Frame for the filter mesh in the two short walls of a pool robot's basket; 60,000 a year.

Take the middle of the window, on the wall's outer face, as datum. The window is 78 mm wide and 128 mm high with 3 mm corners, in a wall 2.4 mm thick. The panel goes in from outside. The owner must be able to push it out for washing and snap it back without tools.

The mesh is a polyester cloth 0.4 mm thick, cut to 75.6 × 125.6 mm with 2 mm corners, and must be held all round. Dirt lies on the basket's side of it, and should find no pockets to pack into. Water flows outward. With the mesh clogged, the full suction of 8 kPa pulls the panel out of its window.

It works in chlorinated water at up to 45 °C.

Clogged, the panel is pulled outward with 78 × 128 × 0.008 = 80 N, so its snaps decide whether it stays in. There are six barbs, three along the top and three along the bottom. Each is 10 mm wide and catches 0.6 mm behind the wall. At 13 N each, they bear about 2 MPa.

The frame is PP, moulded straight over the mesh, which needs no glue or clamp. The mesh lies flush in the innermost face, 7.4 mm in from the wall's outside, so dirt meets a flat surface.

Ribs divide it into six cells. They are 9 mm deep but only 3 mm wide at the mesh, and thinner outward, to block little flow. Even if an upright rib had to span the full height alone, it would see about 11 MPa.

A flange 1.6 mm thick overlaps the wall by 2.85 mm and stops the panel from falling in. Openings in it, over the barbs, let the mould form their shoulders.

CAD program (FreeCAD, mm):

```python
"""Short filter panel."""

import math

import FreeCAD as App
import Part
from FreeCAD import Vector

DRAFT = 0.6
PANEL_WIDTH = {"long": 186, "short": 78}
PANEL_HEIGHT = 128
PANEL_DEPTH = 7.4
MESH = 0.4
MESH_BACK = 2.4


def lean(height, draft=DRAFT):
    return abs(height) * math.tan(math.radians(draft))


def oblong(w, h, r=0, z=0):
    x, y = w / 2, h / 2
    if r == 0:
        corners = [Vector(-x, -y, z), Vector(x, -y, z), Vector(x, y, z), Vector(-x, y, z)]
        return Part.makePolygon(corners + corners[:1])
    m = r * (1 - math.sqrt(0.5))
    curves = [
        Part.LineSegment(Vector(-x + r, -y, z), Vector(x - r, -y, z)),
        Part.Arc(Vector(x - r, -y, z), Vector(x - m, -y + m, z), Vector(x, -y + r, z)),
        Part.LineSegment(Vector(x, -y + r, z), Vector(x, y - r, z)),
        Part.Arc(Vector(x, y - r, z), Vector(x - m, y - m, z), Vector(x - r, y, z)),
        Part.LineSegment(Vector(x - r, y, z), Vector(-x + r, y, z)),
        Part.Arc(Vector(-x + r, y, z), Vector(-x + m, y - m, z), Vector(-x, y - r, z)),
        Part.LineSegment(Vector(-x, y - r, z), Vector(-x, -y + r, z)),
        Part.Arc(Vector(-x, -y + r, z), Vector(-x + m, -y + m, z), Vector(-x + r, -y, z)),
    ]
    return Part.Wire([c.toShape() for c in curves])


def pad(w, h, r, z0, z1, draft=DRAFT):
    """An oblong extruded from z0 to z1, leaning in by the draft on its way."""
    base = oblong(w, h, r, z0)
    if draft == 0:
        return Part.Face(base).extrude(Vector(0, 0, z1 - z0))
    by = lean(z1 - z0, draft)
    top = oblong(w - 2 * by, h - 2 * by, r - by if r else 0, z1)
    return Part.makeLoft([base, top], True, True)


BARB = 0.6
PANEL_COLUMNS = {"long": 4, "short": 3}


def panel_cell(size):
    return (PANEL_WIDTH[size] - 3.7) / PANEL_COLUMNS[size], (PANEL_HEIGHT - 3.7) / 2


def panel_barbs(size):
    """One over and one under each column of cells."""
    columns = PANEL_COLUMNS[size]
    return [
        App.Placement(Vector(0, 0, 0), App.Rotation(Vector(0, 0, 1), a))
        * App.Placement(Vector((k - (columns - 1) / 2) * panel_cell(size)[0], PANEL_HEIGHT / 2 - 0.15, 0), App.Rotation())
        for a in (0, 180)
        for k in range(columns)
    ]


def filter_mesh(size):
    return pad(PANEL_WIDTH[size] - MESH_BACK, PANEL_HEIGHT - MESH_BACK, 2, 0, MESH, 0)


size = "short"

w, h = PANEL_WIDTH[size] - 0.3, PANEL_HEIGHT - 0.3
cell_w, cell_h = panel_cell(size)
columns = PANEL_COLUMNS[size]

panel = pad(w + 6, h + 6, 5, 0, 1.6, 0)
panel = panel.fuse(pad(w, h, 3, 0, -PANEL_DEPTH)).removeSplitter()

cell = pad(cell_w - 3, cell_h - 3, 0.8, -PANEL_DEPTH, 1.6, -2)
panel = panel.cut([
    cell.translated(Vector((i - (columns - 1) / 2) * cell_w, (j - 0.5) * cell_h, 0))
    for i in range(columns)
    for j in range(2)
])

notch = pad(12, 4, 0, 0, 1.6, -5).translated(Vector(0, 2, 0))
side_view = [(-1, -2.55), (BARB + 0.15, -2.55), (BARB + 0.15, -3.1), (-0.2, -6.5), (-1, -6.5)]  # (y, z), extruded along x
points = [Vector(-5, y, z) for y, z in side_view]
barb = Part.Face(Part.makePolygon(points + points[:1])).extrude(Vector(10, 0, 0))

places = [p.toMatrix() for p in panel_barbs(size)]
panel = panel.cut([notch.transformed(m) for m in places])
panel = panel.fuse([barb.transformed(m) for m in places]).removeSplitter()

panel = panel.cut(filter_mesh(size).translated(Vector(0, 0, -PANEL_DEPTH)))

result = panel.removeSplitter()
Part.show(result)
```
